The part stores disinfectant, a weak hypochlorous acid solution, in a robot that drives over small steps. It must take 15 L, plus 1.9 L that run back from a chamber above whenever the pump rests. Datum is the centre of its underside, with (left, rearward) in mm. It stands on two bearers 30 wide and 180 long at x ±70. Four square posts surround it, with their inner corners at (±115, ±115), and should keep it from sliding. A shelf presses down on it through foam from height 294. To drip into the tray below, whose corners are rounded by 112, it must stay within ±145 both ways. Welded-on fittings go on top: a filler with a 64 mm spigot at (0, 72), and three with 25 mm spigots at (-55, -31), (-22, -2) and (20, -2). A fourth 25 mm one, the drain, goes underneath at (0, 70). Make 300 a year.

The solution calls for a plastic that it doesn't attack, without seams that could leak. HDPE rotomoulded in one closed piece gives both, and at 300 a year its simple mould costs far less than one for blow moulding. The ports are cut afterwards, and HDPE fittings are spin welded into them.

The body is 264 square and 290 high. With a 4 mm wall it holds about 17.5 L, enough for both volumes. Its corners have a radius of 50, which brings them within 1.5 mm of the four posts. They locate the tank without straps, while its faces bulge out between the posts to gain volume.

The faces are bowed to a radius of 1,100, which stiffens them a little, but the soft corners can't hold them taut as a skin, so they bend. Taken as flat plates held at their edges, with 2.8 kPa at the bottom, they see about 0.2 × 0.0028 MPa × (264 / 4)² = 2.4 MPa. HDPE bears some 4 MPa for years at room temperature. Top and bottom edges are rounded by 12 so that the powder covers them evenly. The tank's corners reach 161.8 from its centre, 3 mm past the tray's at 158.7, but drops follow the bottom rounding inward, toward 149.8, and fall inside. The drain lies between the bearers.

The model, in CadQuery:

```python
"""Tank. Takes 17.5 litres: 15 when filled, and the rest for what runs back from the chamber. It breathes through the return port, which leads up to the chamber."""

import math
import cadquery as cq

TANK_W, TANK_H, TANK_WALL, TANK_BOW, TANK_CORNER, TANK_EDGE = 264, 290, 4, 1100, 50, 12  # its corners stand between the four column posts, which keep it from sliding
FILLER_AT = (0, 72)
FILLER_D = 64
BOSS_D = 25
DRAIN_AT = (0, 70)
RETURN_AT = (-55, -31)
LANCE_AT = (20, -2)
PROBE_AT = (-22, -2)


def rounds(d, z0, z1, places=((0, 0),)):
    """Upright cylinders at those places."""
    return cq.Workplane("XY", origin=(0, 0, z0)).pushPoints(places).circle(d / 2).extrude(z1 - z0)


def cushion(w, bow, corner, z):
    """A square with bowed sides and round corners: eight tangent arcs."""
    a, d = bow - w / 2, bow - corner
    centre = (math.sqrt(2 * d * d - a * a) - a) / 2
    x = centre + (centre + a) * corner / d
    y = centre + centre * corner / d
    mid = centre + corner / math.sqrt(2)
    return (
        cq.Workplane("XY", origin=(0, 0, z))
        .moveTo(x, -y)
        .threePointArc((w / 2, 0), (x, y))
        .threePointArc((mid, mid), (y, x))
        .threePointArc((0, w / 2), (-y, x))
        .threePointArc((-mid, mid), (-x, y))
        .threePointArc((-w / 2, 0), (-x, -y))
        .threePointArc((-mid, -mid), (-y, -x))
        .threePointArc((0, -w / 2), (y, -x))
        .threePointArc((mid, -mid), (x, -y))
        .close()
    )


def tank_body(inset=0):
    return (
        cushion(TANK_W - 2 * inset, TANK_BOW - inset, TANK_CORNER - inset, inset)
        .extrude(TANK_H - 2 * inset)
        .faces("|Z")
        .edges()
        .fillet(TANK_EDGE - inset)
    )


TANK_PORTS = [RETURN_AT, PROBE_AT, LANCE_AT]

result = (
    tank_body()
    .cut(tank_body(TANK_WALL))
    .cut(rounds(FILLER_D, TANK_H - 8, TANK_H + 1, [FILLER_AT]))
    .cut(rounds(BOSS_D, TANK_H - 8, TANK_H + 1, TANK_PORTS))
    .cut(rounds(BOSS_D, -1, 8, [DRAIN_AT]))
)
```
